At the rear of a router's two long rails, the gantry needs a firm end stop that also works a limit switch.

- It stands on the inner face of an end plate 10 mm thick. A countersunk M5 × 16 screw comes through that plate, flush with its outside.
- The carriage must halt with its edge 14 mm from the end plate.
- Measured square to the rail from the lead screw, the fixing screw is at 22 mm, the carriage's edge covers 14 to 20 mm, and the switch lever covers 23 to 27 mm. Both must meet the stop's end.
- The rail's face is at 10 mm; keep clear of it.
- A stalled drive pushes 400 N on each stop.
- Both rails' stops must be alike in length, as they square the gantry. 4,000 a year.

Two things must land on one small end face: the carriage's edge, up to 20 mm from the screw, and the lever, out to 27 mm. A round post of 12 mm diameter centred at 22 mm covers 16 to 28 mm. It catches both and stays 6 mm off the rail.

The carriage overlaps the post by 4 mm. Inside the chamfer that is about 26 mm², so 400 N gives 15 MPa, low for 6061-T6.

The post is 14 mm long, sawn from bar and faced at both ends on the lathe, which keeps the pair equal. A 0.5 mm chamfer takes the burr off each end.

The fixing screw enters 6 mm. The hole is threaded for 8 mm and drilled 10 mm deep, so the screw can't bottom and the striking face stays whole.

The part in OpenSCAD (millimetres):

```openscad
// Short stop post.

$fn = 96;

PITCH = 0.8;  // M5
LEAD_IN = 0.5;
POST_TAP = [5, 8, 10];  // d, thread, drill
Y_RAIL_L = 500;
X_BEAM_L = 640;
PLATE_L = 120;
POST_D = 12;
X_TRAVEL = 404;
Y_TRAVEL = 308;
POST_L = (X_BEAM_L - X_TRAVEL - PLATE_L) / 2;
SHORT_POST_L = Y_RAIL_L - Y_TRAVEL - PLATE_L - POST_L;  // at the rear of Y, since the tool hangs ahead of the gantry
eps = 0.01;

// The room of a blind tapped hole that goes down from z = 0.
module blind_tap(d, thread, drill) {
    r = (d - PITCH) / 2;
    rotate_extrude()
        polygon([
            [0, eps], [d / 2, eps], [d / 2, -thread],
            [r, -thread], [r, -drill], [0, -drill - 0.6 * r]
        ]);
}

// A round post that goes down from z = 0, chamfered at both ends.
module post(d, length) {
    r = d / 2;
    rotate_extrude()
        polygon([
            [0, 0], [r - LEAD_IN, 0], [r, -LEAD_IN],
            [r, LEAD_IN - length], [r - LEAD_IN, -length], [0, -length]
        ]);
}

difference() {
    post(POST_D, SHORT_POST_L);
    blind_tap(POST_TAP[0], POST_TAP[1], POST_TAP[2]);
}
```
